- The worm turns the elbow of a robot's arm and must help to hold it when power fails.
- Datum: middle of the worm, z along its axis.
- Wheel: bronze, 27 teeth, module 2, profile shifted outward by 1 mm, 14 mm wide, axis 40 mm away. One turn of the worm moves it one tooth.
- Bearings: two angular contact 7001 (12 x 28 x 8 mm), from z = ±18 to ±26.
- Motor: 8 mm shaft with a tang 6 mm over two flats, z = -26.5 to -14.5. It slides in after the worm.
- Assembly: the worm is screwed into the wheel through a 28 mm bore.
- Load: the wheel slips at 49 N m, which puts 1,800 N along the worm in either direction and needs about 4 N m from the motor. 140 rpm.
- Greased housing. Yearly need: 200.

A pitch diameter of 24 mm suits the 40 mm centres. With module 2 and a single start the lead angle is only 4.8 degrees, so friction does most of the holding. The thread is turned down to 27.5 mm outside, which lets it pass the 28 mm bore.

I turn worm and shaft in one piece from 42CrMo4. The thread is hardened to run on bronze, and the journals are ground to 12 mm. Shoulders of 16 mm meet the bearings' inner rings at z = ±18, and pass the 1,800 N to one bearing or the other.

The motor's tang enters a closed socket, 12 mm deep and 6.04 mm over its flats. It is milled into the journal's end, so the coupling adds no length. Its rounded corners leave a full ring of steel inside the bearing. A slot right across would have cut the journal open.

The part in FreeCAD (millimetres):

```python
"""Elbow worm."""

import math
import FreeCAD as App
import Part
from FreeCAD import Vector

LEAD_IN = 0.4
BACKLASH = 0.12
STOUT_SHAFT, STOUT_TANG = 8, 6  # the motor's shaft, and its tang over the flats
ELBOW_WORM = (2, 24)
ELBOW_WORM_BLANK = (-26, [(12, -18), (16, -13.5), (27.5, 13.5), (16, 18), (12, 26)])
TANG_L = 12


def half_section(steps):
    """The corners (radius, z) of a turned piece, with a lead-in on every convex edge that has room for it."""
    start, outside = steps
    ends = [start] + [z for _, z in outside]
    corners = [(0, start)]
    corners += [(d / 2, z) for k, (d, _) in enumerate(outside) for z in ends[k:k + 2]]
    corners.append((0, ends[-1]))
    points = []
    for a, b, c in zip(corners[-1:] + corners, corners, corners[1:] + corners[:1]):
        convex = (b[0] - a[0]) * (c[1] - b[1]) > (b[1] - a[1]) * (c[0] - b[0])
        if convex and b[0] and min(math.dist(a, b), math.dist(b, c)) > 2 * LEAD_IN:
            points += [tuple(q + (p - q) * LEAD_IN / math.dist(end, b) for p, q in zip(end, b)) for end in (a, c)]
        else:
            points.append(b)
    return points


def turned(steps):
    points = [Vector(0, r, z) for r, z in half_section(steps)]
    profile = Part.Face(Part.makePolygon(points + points[:1]))
    return profile.revolve(Vector(0, 0, 0), Vector(0, 0, 1), 360)


def tang_socket(z, shaft, flats, depth):
    """A closed socket for a motor's tang."""
    width, length = flats + 0.04, shaft + 0.2
    socket = Part.makeBox(width, length, depth, Vector(-width / 2, -length / 2, z))
    upright = [e for e in socket.Edges if e.BoundBox.ZLength > depth / 2]
    return socket.makeFillet(1.6, upright)


def worm_groove(worm):
    """Root radius, width at the root, and lead of a single-start worm."""
    module, pitch_d = worm
    lead = math.pi * module
    return pitch_d / 2 - 1.25 * module, lead / 2 + BACKLASH - 2.5 * module * math.tan(math.radians(20)), lead


def worm_shaft(blank, worm):
    root, width, lead = worm_groove(worm)
    rise = 2.4 * worm[0]
    top = width / 2 + rise * math.tan(math.radians(20))
    path = Part.makeLongHelix(lead, 6 * lead, worm[1] / 2, 0)
    section = Part.makePolygon([
        Vector(root, 0, -width / 2),
        Vector(root + rise, 0, -top),
        Vector(root + rise, 0, top),
        Vector(root, 0, width / 2),
        Vector(root, 0, -width / 2),
    ])
    groove = Part.Wire(path).makePipeShell([section], True, True)
    return turned(blank).cut(groove.translated(Vector(0, 0, -3 * lead)))


worm = worm_shaft(ELBOW_WORM_BLANK, ELBOW_WORM)
worm = worm.cut(tang_socket(ELBOW_WORM_BLANK[0], STOUT_SHAFT, STOUT_TANG, TANG_L))

result = worm
Part.show(result)
```
